Two half rings pull a robot's forearm against its elbow; this is the half that takes the screw heads. On either side of the parting plane the links have a flange of 36.5 mm radius and 2.3 mm rim. Behind it, a 30° slope leads down to a neck of 33.5 mm radius. The links' shoulders stand 12 mm apart. The other half is threaded M5 at 41.2 mm on either side of the axis, and takes 20 mm long cap screws. A rubber ring is stretched over the pair on a 95 mm diameter, so nothing may stand out beyond that. The seam must stay shut under a bending moment of 204 Nm. It is opened only for service, and 4,000 halves are needed each year.

A wedge groove turns the pull of two screws into an axial force all round the seam. At 4 kN a screw and a friction of 0.15 that is about 16 kN, and the seam opens at 16,000 × 0.033 / 2 = 264 Nm, above the 204 Nm asked.

I turn a full 6061-T6 ring and split it, so the groove is truly round. The section is 11 mm wide, 0.5 mm clear of each shoulder. The groove's floor has a radius of 37 mm, 0.5 mm clear of the flanges, so only the slopes bear. The cut face stops 0.5 mm short of the centre line, which leaves room to tighten.

The heads sit in 8.8 mm counterbores, 8 mm from the centre line. Near the rim these would leave a feather edge, so a 6 mm wide notch opens each one outward.

The model, in OpenSCAD:

```openscad
// Forearm clamp half.

$fn = 96;

CLEAR = 5.5;  // clearance hole for an M5 screw
BAND = 1;
FLANGE_STEP = 12;
NECK_STEP = 15;
FLANGE_RIM = 2.3;
WEDGE = 30;
CLAMP_WIDTH = 11;
CLAMP_GAP = 1;
CLAMP_SCREW_STEP = 7.3;
CLAMP_SEAT = 8;
CLAMP_COUNTERBORE = 8.8;
CLAMP_NOTCH = 6;

radius = 48.5;
eps = 1;

// Half the height of the wedge groove at radius r.
function groove(r) = FLANGE_RIM + (radius - FLANGE_STEP - r) * tan(WEDGE);

// A half section (radius, z), to be revolved about z.
module clamp_section() {
    lip_r = radius - NECK_STEP + 0.5;
    floor_r = radius - FLANGE_STEP + 0.5;
    half = [
        [radius - BAND, CLAMP_WIDTH / 2],
        [lip_r, CLAMP_WIDTH / 2],
        [lip_r, groove(lip_r)],
        [floor_r, groove(floor_r)]
    ];
    polygon(concat(half, [for (i = [3:-1:0]) [half[i][0], -half[i][1]]]));
}

// A hole along +y that starts at height y.
module plain(d, y) {
    translate([0, y, 0])
        rotate([-90, 0, 0])
            cylinder(d = d, h = radius);
}

module clamp_screw() {
    translate([radius - CLAMP_SCREW_STEP, 0, 0]) {
        plain(CLEAR, CLAMP_GAP / 2 - eps);
        plain(CLAMP_COUNTERBORE, CLAMP_SEAT);
        // the counterbores open outward, without a feather edge
        translate([0, CLAMP_SEAT, -CLAMP_NOTCH / 2])
            cube([2 * CLAMP_SCREW_STEP, radius, CLAMP_NOTCH]);
    }
}

difference() {
    rotate_extrude($fn = 360)
        clamp_section();

    // the half below the gap
    translate([-radius - eps, CLAMP_GAP / 2 - 2 * radius, -CLAMP_WIDTH / 2 - eps])
        cube([2 * (radius + eps), 2 * radius, CLAMP_WIDTH + 2 * eps]);

    for (side = [0, 1])
        mirror([side, 0, 0])
            clamp_screw();
}
```
